A camera cradle tilts from 30° down to 60° up between two supports, and this is its undriven pivot. Distances run outward from the cradle's middle. Two arm plates, each 2 mm thick, lie at 70 to 72 and 90 to 92 mm. Each has a 15.15 mm centre hole and three 3.4 mm holes on a 22.6 mm circle for M3 screws. The support's inner face is at 95 mm; it is 8 mm thick and holds a 12 × 24 × 6 mm ball bearing flush with that face. An angle encoder with a 12 mm bore sits on its outer face, 6 mm thick. The opposite pivot locates the cradle sideways, so this one must not. Its share of camera and cradle is 28 N, with jolts of perhaps ten times that, in splash and frost. One per head, five a year.

Bearing and encoder both have 12 mm bores, so the shaft's end is 11.98 mm, which slides in by hand and leaves room for a bonding film. At 280 N in a jolt, 3.3 mm from the bearing's middle to the shoulder, the stress is 280 × 3.3 / 169 = 5.5 MPa. It is highest where the neck leaves the hub, 8 mm from the bearing's middle: 280 × 8 / 331 = 6.8 MPa. Strength is no problem; I choose aluminium 7075-T6 because it turns cleanly to close fits.

The rest follows the plates. An 18 mm long hub of 30 mm diameter fills the gap between them, with three M3 threads right through, so that screws enter from both sides. A 15 mm spigot, 2 mm long, centres the inner plate, and a 15 mm neck the outer one.

The neck is 4.75 mm long, so its shoulder stops 0.25 mm short of the bearing. That gap takes up tolerances at this end until the bond sets. The tip is 15 mm long and ends 0.75 mm beyond the encoder. All steps are round, so one lathe job makes the form; clear anodising follows. A film 10 µm thick adds about 0.01 mm to a diameter, so the tip is turned to 11.97 mm to finish at 11.98 mm.

The part in CadQuery (millimetres):

```python
"""Sensor stub. Its z runs outward, and z = 0 lies 94.75 mm from the cradle's middle."""

import cadquery as cq

LEAD_IN = 0.3
BEARING_BORE = 12
SHOULDER_D = 15
GLUE_PLAY = 0.02
SENSOR_T = 6
CHEEK_X = 95
CHEEK_T = 8
ARM_T = 2
ARM_X = 70
ARM_GAP = 18
HUB_D = 30
HUB_BOLT_R = 11.3
TILT_FLOAT = 0.25

SHAFT_D = BEARING_BORE - GLUE_PLAY
STUB = [(SHOULDER_D, ARM_T), (HUB_D, ARM_GAP)]
STUB_NECK = CHEEK_X - ARM_X - ARM_T - ARM_GAP
SENSOR_STUB = STUB + [(SHOULDER_D, STUB_NECK - TILT_FLOAT), (SHAFT_D, CHEEK_T + SENSOR_T + 1)]


def shaft(steps):
    """A stepped shaft along z; the shoulder where its last step, the tip, begins lies at z = 0."""
    z = -sum(length for _, length in steps[:-1])
    part = cq.Workplane("XY")
    for d, length in steps:
        part = part.union(cq.Workplane("XY", origin=(0, 0, z)).circle(d / 2).extrude(length))
        z += length
    return part.faces("<Z or >Z").edges().chamfer(LEAD_IN)


result = (
    shaft(SENSOR_STUB)
    .copyWorkplane(cq.Workplane("XY"))
    .polarArray(HUB_BOLT_R, 90, 360, 3)
    .hole(3)  # tapped M3 right through
)
```
